This is the tread of one free roller on a mecanum wheel for a 1 kg indoor car. Nine such rollers form the wheel's running surface.

- The wheel: 30.5 mm tread radius. The rollers' axes lie at 45° to the axle, 24.8 mm from it at their middles, 40° apart. The wheel should roll without gaps or bumps.
- The core it sits on: 25.4 mm long, 4.6 mm thick at the ends, 5 mm beside a central collar that is 6 mm thick and 2 mm wide. A 2.2 mm bore runs through it.
- The flanges' end faces are 25.85 mm apart. The core's ends, not the tread, should rub on them.
- Load: 5 N across the roller and up to 3.7 N along it.
- It must grip wood with a friction of at least 0.32 and must not creep off the core.
- 108,000 a year.

The wheel's circle fixes the barrel. In the middle its radius is 30.5 − 24.8 = 5.7 mm. At 12.5 mm along the roller the axis has moved out to 26.3 mm from the axle, and with the tilt allowed for, 4.3 mm of radius remains. An arc through these points keeps the wheel round.

At 25 mm long the tyre's axis spans ±19.6° of the wheel, but its barrel touches the floor over only ±17.6° of the ±20° that each roller has to cover. The rounded edges carry the rest, and the wheel sinks by less than 0.03 mm there, so it still rolls smoothly. It ends 0.2 mm short of the core at both ends, so the core meets the flanges first. Edges rounded by 0.5 mm soften the change from roller to roller.

TPE gives the grip and can be injected straight over the core, with no gluing of 108,000 pieces. It closes round the collar, which holds it against the push along the roller. The rubber is 2 mm thick at the ends and 2.7 over the collar. The mould parts at the thickest section, so both halves draw freely.

CAD program (CadQuery, mm):

```python
"""Roller tyre."""

import cadquery as cq

WHEEL_R = 30.5
ROLLER_PITCH_R = 24.8
ROLLER_L, ROLLER_END_R = 25, 4.3
CORE_L = 25.4
CORE_D = 5
CORE_END_D = 4.6
CORE_COLLAR_D, CORE_COLLAR_L = 6, 2


def core_outside():
    """The roller core's outer contour as (radius, z), from one end to the other."""
    half = [(CORE_END_D / 2, CORE_L / 2), (CORE_D / 2, CORE_COLLAR_L / 2 + 0.5), (CORE_COLLAR_D / 2 - 0.05, CORE_COLLAR_L / 2)]
    return [*half, (CORE_COLLAR_D / 2, 0), *[(r, -z) for r, z in reversed(half)]]


end = ROLLER_L / 2
section = (
    cq.Sketch()
    .arc((ROLLER_END_R, -end), (WHEEL_R - ROLLER_PITCH_R, 0), (ROLLER_END_R, end))
    .segment((ROLLER_END_R, end), (0, end))
    .segment((0, end), (0, -end))
    .segment((0, -end), (ROLLER_END_R, -end))
    .assemble()
    .vertices(">X")
    .fillet(0.5)
)
core = (
    cq.Workplane("XZ")
    .polyline([*core_outside(), (0, -CORE_L / 2), (0, CORE_L / 2)])
    .close()
    .revolve(360, (0, 0, 0), (0, 1, 0))
)
tyre = cq.Workplane("XZ").placeSketch(section).revolve(360, (0, 0, 0), (0, 1, 0)).cut(core)

result = tyre
```
